Two servomotors stand on the left of a robot's turning turret, and they need a rounded, paintable cover. We build 200 robots a year, and no tool may cost over 8,000 euros.

Coordinates in mm: x forward of the waist axis, y left of it, z above the table.
- The turret's upright wall has its left face at y −12. Its outline runs x −110 to 252, z 338 to 556.
- M5 screws come through that wall from the right at (x, z) = (−97, 400), (−55, 544), (50, 544) and (229, 357).
- Upright motor: x −7 to 93, y 24 to 124, top at z 529.
- Lying motor: x 100 to 200, z 400 to 500, reaching y 199.
- The turret's floor juts out to x 117 and y 131, with its top at z 374. At the rear it runs out past the wall to x −125, as far left as y 38, with its top at z 365. A rib, z 344 to 367, runs on to x 198.
- The fixed base below reaches z 306, so stay above 320.

The cover keeps out dust and spatter and carries no load.

The shape is a deep shell with rounded edges. A press tool for it would break the tooling limit, so it is sand cast in A356 round one core.

Walls are about 4 mm at the rim and thicken toward the far end. The cavity ends at y 208, 9 mm clear of the lying motor. The mould parts at z 447. The sides bulge slightly there and lean in by 1° or more above and below, so the pattern draws.

The core forms the open rim as well, and the rim stays as cast. A notch in the underside, up to z 376 and out to y 134, lets the cover slide over the turret's floor. It also cuts the rear wall from the rim to y 81. Left open, it would let in dust and spatter, since the gap is 2 to 6 mm beside the floor and 11 to 14 mm at the rear. So I close it on every robot once the cover is on. At the rear, 18 mm silicone sponge cord is pressed in, which the gap squeezes by 4 to 7 mm. Silicone sealant holds the cord and fills the rest. Whoever takes the cover off has to cut the sealant, and renew it afterwards.

Four inside bosses, 22 mm across and 20 mm long, take the M5 screws with 8 mm of thread. The screws come from the turret's side, so the painted outside has no holes. Tapping in a jig is the only machining.

The part in CadQuery (millimetres):

```python
"""Turret cover."""

import math
import cadquery as cq

TURRET_WALL = (14, 24)  # depths, along -Y: 2 inside the upright wall's left face, which lies at 12, and its right face
TURRET_RIM = (-110, 252, 338, 556, 95, 45, 50, 20)  # rear, front, bottom, top; corner radii front top, front bottom, rear top, rear bottom
TURRET_ROWS = [(-14, *TURRET_RIM), (24, -108, 254, 338, 557, 78, 35, 50, 26), (62, -95, 253, 338, 557, 57, 28, 45, 42), (100, -68, 249, 338, 556, 42, 24, 38, 60),
               (138, -30, 240, 338, 555, 34, 22, 34, 70), (170, 6, 229, 338, 554, 31, 22, 32, 74), (192, 36, 216, 341, 551, 30, 22, 31, 74), (206, 62, 200, 349, 543, 28, 22, 30, 70),
               (213, 86, 180, 364, 528, 24, 22, 26, 56)]
TURRET_SCREWS = [(-97, 400), (-55, 544), (50, 544), (229, 357)]
COVER_PARTING, COVER_CROWN = 447, (2.2, 2.3, 2.6, 2.8, 3, 3.3, 4.2, 6, 8)  # the cover's rows stand out at its parting, for draft
PITCH = {3: 0.5, 4: 0.7, 5: 0.8, 6: 1, 8: 1.25, 10: 1.5, 12: 1.75, 16: 2, 20: 2.5}
DRAFT = 1.5


def outline(workplane, corners):
    """A wire through corners (u, v) or (u, v, radius)."""
    points, ends = [cq.Vector(c[0], c[1]) for c in corners], []
    for k, corner in enumerate(corners):
        p, radius = points[k], corner[2] if len(corner) > 2 else 0
        a, b = (points[k - 1] - p).normalized(), (points[(k + 1) % len(points)] - p).normalized()
        half = a.getAngle(b) / 2
        ends.append((p + a * (radius / math.tan(half)), p + (a + b).normalized() * (radius / math.sin(half) - radius), p + b * (radius / math.tan(half))) if radius else (p,))
    wire = workplane.moveTo(ends[0][0].x, ends[0][0].y)
    for k, end in enumerate(ends):
        if k:
            wire = wire.lineTo(end[0].x, end[0].y)
        if len(end) == 3:
            wire = wire.threePointArc(end[1], end[2])
    return wire.close().val()


def inset(corners, depth):
    """The corners (u, v, radius) of an anticlockwise outline, with all its sides moved inward."""
    points, out = [cq.Vector(c[0], c[1]) for c in corners], []
    for k, (p, corner) in enumerate(zip(points, corners)):
        a, b = (points[k - 1] - p).normalized(), (points[(k + 1) % len(points)] - p).normalized()
        q = p + (a + b) * (depth / b.cross(a).z)
        out.append((q.x, q.y, corner[2] - depth if len(corner) > 2 else 0))
    return out


def even(rows, count):
    """Rows at even steps, on curves that pass through the given ones without overshoot."""
    spans = [math.hypot(b[0] - a[0], max(abs(v - u) for u, v in zip(a[1:5], b[1:5]))) for a, b in zip(rows, rows[1:])]
    rates = [[(v - u) / h for u, v in zip(a, b)] for a, b, h in zip(rows, rows[1:], spans)]
    slopes = [rates[0], *([2 * p * q / (p + q) if p * q > 0 else 0 for p, q in zip(a, b)] for a, b in zip(rates, rates[1:])), rates[-1]]
    out = []
    for i in range(count):
        s, k = i * sum(spans) / (count - 1), 0
        while k < len(spans) - 1 and s > spans[k]:
            s, k = s - spans[k], k + 1
        t, h = s / spans[k], spans[k]
        out.append([(1 + 2 * t) * (1 - t) ** 2 * a + t * (1 - t) ** 2 * h * p + t * t * (3 - 2 * t) * b + t * t * (t - 1) * h * q for a, b, p, q in zip(rows[k], rows[k + 1], slopes[k], slopes[k + 1])])
    return out


def rim(y, x0, x1, z0, z1, front_top, front_bottom, rear_top, rear_bottom, crown):
    return outline(cq.Workplane("XZ", origin=(0, y, 0)), [
        (x0, z0, rear_bottom), (x1, z0, front_bottom), (x1 + crown, COVER_PARTING),
        (x1, z1, front_top), (x0, z1, rear_top), (x0 - crown, COVER_PARTING)])


def lofted(rows):
    """A smooth solid through the rims of the rows."""
    return cq.Workplane(obj=cq.Solid.makeLoft([rim(*row) for row in even(rows, 14)]))


def turret_skin():
    rows = [(y + bool(k), x0 - 1, x1 + 1, z0 - 1.5, z1 + 1.5, *(r + 1 for r in radii), crown) for k, ((y, x0, x1, z0, z1, *radii), crown) in enumerate(zip(TURRET_ROWS, COVER_CROWN))]
    end, slope = rows[-1][0] - 0.3, math.tan(math.radians(DRAFT))
    drafted = (
        cq.Workplane("YZ", origin=(-200, 0, 0))
        .polyline([(-60, 300), (end - (COVER_PARTING - 300) * slope, 300), (end, COVER_PARTING), (end - (600 - COVER_PARTING) * slope, 600), (-60, 600)])
        .close()
        .extrude(500)
    )
    return lofted(rows).intersect(drafted)


def turret_room(wall=3):
    rows = [(y, x0 + wall * (1 + k / 6), x1 - wall * (1 + k / 12), z0 + wall, z1 - wall, *(r - wall for r in radii), COVER_CROWN[k] - 1) for k, (y, x0, x1, z0, z1, *radii) in enumerate(TURRET_ROWS)]
    rows = [(y - (wall + 2 if k == len(rows) - 1 else wall * k / 12 + 1), *rest) for k, (y, *rest) in enumerate(rows)]
    return lofted(rows)


COVER_FACE = TURRET_WALL[0] - 2


def turret_cover_notch():
    """Clears the turret's floor; it runs up to the parting as a print of the core. Sponge cord and sealant close the gap round the floor."""
    corners = [(132, -40), (108, 24), (105, 137, 16), (-17, 137, 16), (-35, 103), (-72, 83), (-145, 83), (-145, -40)]
    sections = [
        outline(cq.Workplane("XY", origin=(0, 0, z)), inset(corners, (COVER_PARTING - z) * math.tan(math.radians(DRAFT))))
        for z in (320, 376)
    ]
    return cq.Workplane(obj=cq.Solid.makeLoft(sections, True))


def turret_cover_casting():
    bosses = cq.Workplane("XZ", origin=(0, 8, 0)).pushPoints(TURRET_SCREWS).circle(11).extrude(28)
    room = turret_room().cut(bosses)
    beyond = cq.Workplane("XZ", origin=(0, -COVER_FACE, 0)).center(70, 450).rect(420, 260).extrude(30 - COVER_FACE)
    return turret_skin().cut(room).cut(beyond).cut(turret_cover_notch())


# Blind threads, drilled four pitches deeper than the screw goes.
cover = (
    turret_cover_casting()
    .copyWorkplane(cq.Workplane("XZ", origin=(0, -COVER_FACE, 0)))
    .pushPoints(TURRET_SCREWS)
    .hole(5, 8 + 4 * PITCH[5])
)

result = cover
```
